A gear motor of about 31 g stands upright in a toy robot and needs a seat that a child can fit without tools. The same piece must stop the robot's side legs from being pushed inward. Measure x from the centre line and y rearward from the figure's face.

- The gearbox, 18.8 × 22.5, rests on top. Below it a collar, 22.4 across and 17.2 over its two side flats, hangs through at (0, 15). The motor comes in from the front, before the walls are fitted.
- Side walls, 3 thick, have inner faces at x = ±11.4 and slots 11 × 3.3 centred at y = 12.5.
- The front plate ends at y = 3. The back plate starts at y = 27 and has a slot 16.3 × 3.3.
- The legs' inner faces run at x = ±32 to 32.5. A knock presses one inward with about 35 N.
- Make 20,000 a year.

One plate of 3 mm plywood does both jobs, since slots of 3.3 mm take it on three sides. It is laser-cut.

The middle is a fork, open to the front. Its seat is 0.3 mm larger than the collar, and its throat is 16.4 mm wide against the collar's 17.2. Each prong springs out 0.4 mm and then closes behind the flats; 1 mm chamfers lead the collar in. The fork is 22.8 mm wide, exactly the space between the walls, so once they are on, the prongs cannot open again.

Behind the seat only 0.65 mm of the plate itself is left. The 16 mm rear tenon adds 2.8 mm just there and locks into the back plate.

The arms, 10.7 mm wide, pass through the walls and end at x = ±32, just where the legs run. A knock loads them end-on: 35 N over 10.7 × 3 mm is about 1 MPa.

The part in build123d (millimetres):

```python
"""Motor cradle."""

from build123d import *

PLY = 3
PLAY = 0.3  # a mortise over its tenon
MORTISE = 11
TENON = MORTISE - PLAY
TENON_L = PLY - 0.2  # the rear tenon ends short of the back plate's far face
LEAD_IN = 0.4
SHAFT_Y = 15
COLLAR_D = 22.4
COLLAR_FLATS = 17.2
UPRIGHT_IN = 11.4
BACK_Y = 27
CRADLE_TENON = 16
ARM_Y = 12.5
FORK_BARB, FORK_LEAD = 0.4, 1  # the cradle's fork snaps over the motor's collar
SHOULDER = 32
SIDES = (-1, 1)
ABOVE = (Align.CENTER, Align.MIN)
BELOW = (Align.CENTER, Align.MAX)


def tenon(width, length=TENON_L):
    """A tenon that stands on the origin and points along +Y, with lead-in corners."""
    with BuildSketch() as shape:
        Rectangle(width, length, align=ABOVE)
        chamfer(shape.vertices().group_by(Axis.Y)[-1], LEAD_IN)
    return shape.sketch


def flatted(d, flats):
    """A circle with two flats that face along X."""
    with BuildSketch() as shape:
        Circle(d / 2)
        Rectangle(flats, d + 1, mode=Mode.INTERSECT)
    return shape.sketch


# the TT gearbox stands on it, and the ends of its two arms back the legs
throat = COLLAR_FLATS - 2 * FORK_BARB
with BuildPart() as cradle:
    with BuildSketch() as fork:
        with Locations((0, PLY)):
            Rectangle(2 * UPRIGHT_IN, BACK_Y - PLY, align=ABOVE)
        with Locations((0, BACK_Y)):
            add(tenon(CRADLE_TENON))
        with Locations(*[Location((side * UPRIGHT_IN, ARM_Y), -side * 90) for side in SIDES]):
            add(tenon(TENON, SHOULDER - UPRIGHT_IN))
        with Locations((0, SHAFT_Y)):  # fits the TT gearbox's collar, which snaps in from the front
            add(flatted(COLLAR_D + PLAY, COLLAR_FLATS + PLAY), mode=Mode.SUBTRACT)
            Rectangle(throat, SHAFT_Y, align=BELOW, mode=Mode.SUBTRACT)
        chamfer(fork.vertices().group_by(Axis.Y)[0].sort_by(Axis.X)[1:3], FORK_LEAD)
    extrude(amount=PLY)

result = cradle.part
```
